This arm turns the main lifting shaft of a rack-carrying robot. A connecting rod pushes its outer end, and the arm swings 60 degrees under full load.

- Shaft: 44.96 diameter, with two opposed keys 14 × 9 × 63. The torque is 620 N m.
- Outer end: holds a pressed-in pin of 25 (25.05 over the length that is pressed in), with its axis parallel to the shaft and 60 from it, in line with the keys.
- The rod's eye is 46 across and 30 wide. It runs on that pin beside the arm, its mid-plane 30.5 from the arm's, and must pass the hub freely.
- Rod force: 10.3 kN, roughly square to the arm.
- The arm must not creep along the shaft.
- About 400 lifts a day for five years; 2,000 pieces a year.

Because the rod runs beside the arm, its push twists the arm as well as bending it: 10.3 × 30.5 = 314 N m. That sets the section. At 43 × 22 the twist gives about 65 MPa of shear, while bending at the hub's edge adds only some 38.

A drop forging in 42CrMo4 suits a load that comes 400 times a day, and 2,000 a year pays for the dies. It parts at mid-thickness, with 5 degrees of draft each way.

The hub is 64 wide, to bear on the full length of the keys. Its 70 diameter leaves metal behind the keyways and still clears the rod's eye by more than 3. The outer eye is 46 across and 30 wide, which gives the pin a long press seat. An M8 set screw, tapped through the hub at right angles to the keys, stops it creeping.

The model, in build123d:

```python
"""Lever."""

from functools import cache
from build123d import *

ARM = 60
FORGE_DRAFT = 5
ROD_PIN_D = 25
ROD_EYE_W = 30
ROD_EYE_D = 46
LEVER_HUB = (70, 64)
LEVER_BORE = 45
KEYS = {20: (6, 6, 3.5, 2.8), 32: (10, 8, 5, 3.3), 40: (12, 8, 5, 3.3), 45: (14, 9, 5.5, 3.8)}  # DIN 6885: width, height, depth in shaft, in hub
KEY_PAIR = (0, 180)  # the hub has two opposed keys, in line with the arm


def circles(plane, d, spots=((0, 0),)):
    with BuildSketch(plane) as sketch:
        with Locations(*spots):
            Circle(d / 2)
    return sketch.sketch


def rectangles(plane, w, h, radius=0, spots=((0, 0),)):
    with BuildSketch(plane) as sketch:
        with Locations(*spots):
            RectangleRounded(w, h, radius) if radius else Rectangle(w, h)
    return sketch.sketch


def level(z):
    return Plane.XY.offset(z)


def boss(d, z0, z1, spots=((0, 0),), draft=0, mode=Mode.ADD):
    """Round bosses from z0 to z1 on the part that is being built."""
    extrude(circles(level(z0), d, spots), z1 - z0, taper=draft, mode=mode)


def bore(d, z0, z1, spots=((0, 0),)):
    boss(d, z0, z1, spots, mode=Mode.SUBTRACT)


def cross_hole(d, at, along, depth, mode=Mode.SUBTRACT):
    extrude(circles(Plane(at, z_dir=along), d), depth, mode=mode)


def bar(plane, a, b, width):
    with BuildSketch(plane) as sketch:
        SlotCenterPoint(((a[0] + b[0]) / 2, (a[1] + b[1]) / 2), b, width)
    return sketch.sketch


def both_ways(sketch, thickness, draft):
    """A feature of a casting or forging that is parted at z = 0."""
    extrude(sketch, thickness / 2, both=True, taper=draft)


def keyway(d, angle=0):
    width, _, _, depth = KEYS[d]
    extrude(rectangles(Plane.XY, d / 2 + depth, width, 0, [(d / 4 + depth / 2, 0)]).rotate(Axis.Z, angle), 80, both=True, mode=Mode.SUBTRACT)


LEVER = ((((0, 0), *LEVER_HUB, LEVER_BORE), ((ARM, 0), ROD_EYE_D, ROD_EYE_W, ROD_PIN_D)), (43, 22))


@cache
def forging(eyes, arm, stock, flat=0):
    with BuildPart() as blank:
        for centre, *_ in eyes[1:]:
            both_ways(bar(Plane.XY, eyes[0][0], centre, arm[0]), arm[1], FORGE_DRAFT)
        fillet([e for face in blank.faces().filter_by(Plane.XY) for e in face.edges()], 2.5)
        for centre, d, width, _ in eyes:
            eye = rectangles(Plane.XY, d, d, (d - flat) / 2, [centre]) if flat else circles(Plane.XY, d, [centre])
            both_ways(eye, width + 2 * stock, FORGE_DRAFT)
    return blank.part


def bored_forging(eyes, arm, keyed=False, flat=0):
    with BuildPart() as piece:
        add(forging(eyes, arm, 0, flat))
        for centre, _, width, d in eyes:
            bore(d, -width, width, [centre])
        for angle in KEY_PAIR * keyed:
            keyway(eyes[0][3], angle)
    return piece.part


with BuildPart() as lever:
    add(bored_forging(*LEVER, keyed=True))
    cross_hole(8, (0, 0, 0), (0, 1, 0), LEVER_HUB[0])

result = lever.part
```
